In the slip clutch of a prosthetic thumb, a bronze worm wheel is squeezed with 820 N and slips at 1.5 N m, half of it on each face. This washer presses on the wheel's upper face and must turn with the shaft, so that the slipping never reaches the disc spring and nut above it. The shaft, of 303 stainless steel, is 7.96 mm across with one flat 3.3 mm from its axis, and the flat begins 0.3 mm below the wheel's face. The disc spring measures 16 mm outside and 8.2 mm inside. The wheel's teeth have a root diameter of 17.2 mm, and the worm passes 9.7 mm from the shaft's axis at this height. One goes into each hand, 20 a year.

Half the slip torque, 0.75 N m, has to pass from the washer to the shaft's single flat. It bears near the flat's end, about 2.2 mm from the middle, with 0.75 / 0.0022 = 340 N on a narrow strip of edge. Soft washer steel would bruise there and let the washer creep round, so it is cut from hard stainless spring strip, type 301. The shaft is softer, and its corner gives instead, by a few hundredths of a millimetre, until a strip about 0.7 mm wide bears. The force then acts 1.85 mm from the middle: 0.75 / 0.00185 = 405 N on 0.7 x 1 mm, or 580 N/mm², about what 303 withstands in so local a dent. Look at that corner whenever the clutch is opened. A laser cuts the D-shaped hole and the rim together, with no tool to pay for.

The hole is 8.2 mm across with its flat at 3.4 mm, 0.12 mm clear of the shaft's round and 0.1 mm of its flat, so the washer can follow the wheel's face under load. This play also lets it turn about 3° either way before the flat bears, or 6° when it sits off centre, and the nut's threadlocker must hold the nut through that. The outside is 16 mm: it supports the whole rim of the disc spring, stays inside the roots of the wheel's teeth, and clears the worm by 1.7 mm. The thickness is 1 mm.

CAD program (FreeCAD, mm):

```python
"""Wheel washer."""

import FreeCAD as App
import Part
from FreeCAD import Vector

FIT = 0.1  # a side, by which the hole is larger than the shaft's nominal size
WHEEL_BORE = 8
WHEEL_WASHER = (16, 1)
WHEEL_FLAT = 3.3


def keyed_hole(d, flat, depth):
    hole = Part.makeCylinder(d / 2 + FIT, depth)
    beyond_flat = Part.makeBox(d, 2 * d, depth, Vector(flat + FIT, -d, 0))
    return hole.cut(beyond_flat)


def keyed_washer(outside, thickness, d, flat):
    """A clutch's pressure plate. Its flat keeps the slip away from the spring and the nut."""
    washer = Part.makeCylinder(outside / 2, thickness)
    return washer.cut(keyed_hole(d, flat, thickness))


result = keyed_washer(*WHEEL_WASHER, WHEEL_BORE, WHEEL_FLAT)
Part.show(result)
```
